Two ball bearings stand in a 32 mm bore that opens downwards in a flat face. They need something to keep them in. The datum is that face, on the bore's axis.

- The lower bearing's outer ring ends level with the face; it may be touched outside 28 mm diameter.
- A 19.5 mm ring turns in the middle.
- Three M3 threads, 8 mm deep, on a 21 mm radius at 0°, 120° and 240°.
- At 180° a sensor's arm crosses 3 mm below the face, and its 3 mm peg stands at 29.5 mm radius.
- Load: 130 N downwards.
- Quantity: 20 a year.

A flat ring does the whole job, so it is cut by laser from 2 mm 304 sheet and needs no machining.

The 28 mm bore laps 2 mm over the bearing's outer ring and stays 4.25 mm clear of the turning part. The 52 mm outside leaves 3.3 mm of metal beyond the 3.4 mm screw holes, and 2 mm to the sensor's peg. At 2 mm thick it passes 1 mm above the sensor's arm.

Each screw takes 43 N. The lever from the bearing ring to the screw is about 6 mm, so even if only 10 mm of the ring's width worked at each screw, the stress would be 260 / 6.7 = 39 MPa.

CAD program (build123d, mm):

```python
"""Bearing retainer, drawn up from its underside: the face that it is screwed to lies at z = 2.

CEILING is that face's height above the machine's deck; of the threads' places only x and y are used here.
"""

import math
from typing import NamedTuple
from build123d import *

UP = (0, 0, 1)
PITCH = {2: 0.4, 2.5: 0.45, 3: 0.5, 4: 0.7, 5: 0.8, 6: 1, 8: 1.25, 10: 1, 12: 1, 15: 1, 36: 1.5}  # fine from M10
CLEAR = {2: 2.4, 2.5: 2.9, 3: 3.4, 4: 4.5, 5: 5.5, 6: 6.6, 8: 9}


class Holes(NamedTuple):
    """Like holes: their mouths, the way into the metal, and how they are made (drill, flat, ream or tap)."""
    at: list
    way: tuple
    d: float
    depth: float
    kind: str = "drill"
    through: bool = False
    sink: tuple = ()  # counterbore: diameter, depth
    fine: float = 0  # a fine thread's pitch
    seat: bool = False  # a tapped hole that ends in a flat floor

    @property
    def pitch(self):
        return self.fine or PITCH.get(self.d, 0)

    @property
    def core(self):
        return round((self.d - self.pitch) * 20 + 0.01) / 20 if self.kind == "tap" else self.d

    @property
    def drilled(self):
        return self.depth + (0 if self.through else {"tap": 2 * self.pitch, "ream": 0.6}.get(self.kind, 0))


def circle_of(radius, count, z, start=0):
    return [(radius * math.cos(a), radius * math.sin(a), z) for a in (math.radians(start + 360 * k / count) for k in range(count))]


CEILING = 56
RETAINER_D, RETAINER_BORE, RETAINER_T = 52, 28, 2
RETAINER_TAPS = Holes(circle_of(21, 3, CEILING), UP, 3, 8, "tap")

with BuildPart() as retainer:
    with BuildSketch():
        Circle(RETAINER_D / 2)
        Circle(RETAINER_BORE / 2, mode=Mode.SUBTRACT)
        with Locations(*[p[:2] for p in RETAINER_TAPS.at]):
            Circle(CLEAR[3] / 2, mode=Mode.SUBTRACT)
    extrude(amount=RETAINER_T)

result = retainer.part
```
